Four of these stand end to end on a servo motor's shaft and carry its magnets; that makes 10,000 a year. Together they fill 203.2 mm of a ground 50.04 mm seat that has no keyway.

Each carries eight magnets, evenly spaced, 28 mm wide and 50.6 mm long. Their flat undersides lie 38 mm from the axis and are bonded. Each core must stand 3.75 degrees on from the one before it, so that the cogging cancels, and all four should be the same piece. At the ends lie 6 mm rings with twelve 5 mm holes on a 68 mm circle.

Peak torque is 147 N m over all four, at up to 3,500 rpm. The core also carries the magnets' flux.

The section is constant apart from small details on the end faces, and ten thousand a year pays for a press tool. I press it from iron powder and sinter it, which forms the magnet seats without milling. Only the bore is ground.

Each core is 50.8 mm long and 83 mm in diameter. The seats are 28.8 mm wide, with ledges about 0.9 mm high that locate the magnets sideways during bonding.

The bore is 50.00 mm, so the core goes on hot and shrinks by 0.04 mm. Even 25 MPa of grip at a friction of 0.1 gives 0.1 × 25 × 7,980 mm² × 25 mm = 500 N m, against 37 N m needed.

Two tapered studs, 4.8 mm wide and 1.5 mm high, enter dimples in the next core. The dimples lie 3.75 degrees behind the studs, so identical cores step themselves. The last core's studs drop into the end ring's holes.

The model, in FreeCAD:

```python
"""Rotor core. Its two studs enter the next core's dimples, which lie one step of the skew behind them."""

import math
import FreeCAD as App
import Part
from FreeCAD import Vector

LEAD_IN = 0.5
TEETH = 12
CORE_BORE = 50
POLES, CORES, CORE_L = 8, 4, 50.8
CORE_D, CORE_FLAT = 83, 38
SKEW = 360 / math.lcm(POLES, TEETH) / CORES  # from core to core: their cogging against the stator's 12 teeth cancels, to under 1 % of the stall torque
STUD_D, STUD_H, STUD_PLAY, STUD_TAPER, STUD_ANGLE = 4.8, 1.5, 0.2, 10, 180 / POLES
MAGNET_W = 28
BALANCE_CIRCLE = 68


def core_section():
    """A seat with two low ledges for each magnet."""
    width = MAGNET_W + 0.8
    seat = Part.makeBox(10, width, CORE_L, Vector(CORE_FLAT, -width / 2, 0))
    seat = seat.makeFillet(0.3, [e for e in seat.Edges if e.BoundBox.ZLength > CORE_L / 2])
    seats = [seat.rotated(Vector(), Vector(0, 0, 1), i * 360 / POLES) for i in range(POLES)]
    return Part.makeCylinder(CORE_D / 2, CORE_L).cut(seats)


def tapered_pair(diameter, height, z, angle):
    """Two opposite cones on the balance circle, narrower at the top."""
    top_radius = diameter / 2 - height * math.tan(math.radians(STUD_TAPER))
    cone = Part.makeCone(diameter / 2, top_radius, height, Vector(BALANCE_CIRCLE / 2, 0, z))
    return [cone.rotated(Vector(), Vector(0, 0, 1), a) for a in (angle, angle + 180)]


bore = CORE_BORE

core = core_section()
core = core.cut(Part.makeCylinder(bore / 2, CORE_L))
core = core.cut([
    Part.makeCone(CORE_BORE / 2 + LEAD_IN, CORE_BORE / 2, LEAD_IN),
    Part.makeCone(CORE_BORE / 2, CORE_BORE / 2 + LEAD_IN, LEAD_IN, Vector(0, 0, CORE_L - LEAD_IN)),
])
core = core.fuse(tapered_pair(STUD_D, STUD_H, CORE_L, STUD_ANGLE))
core = core.cut(tapered_pair(STUD_D + STUD_PLAY, STUD_H + STUD_PLAY, 0, STUD_ANGLE - SKEW))

result = core.removeSplitter()
Part.show(result)
```
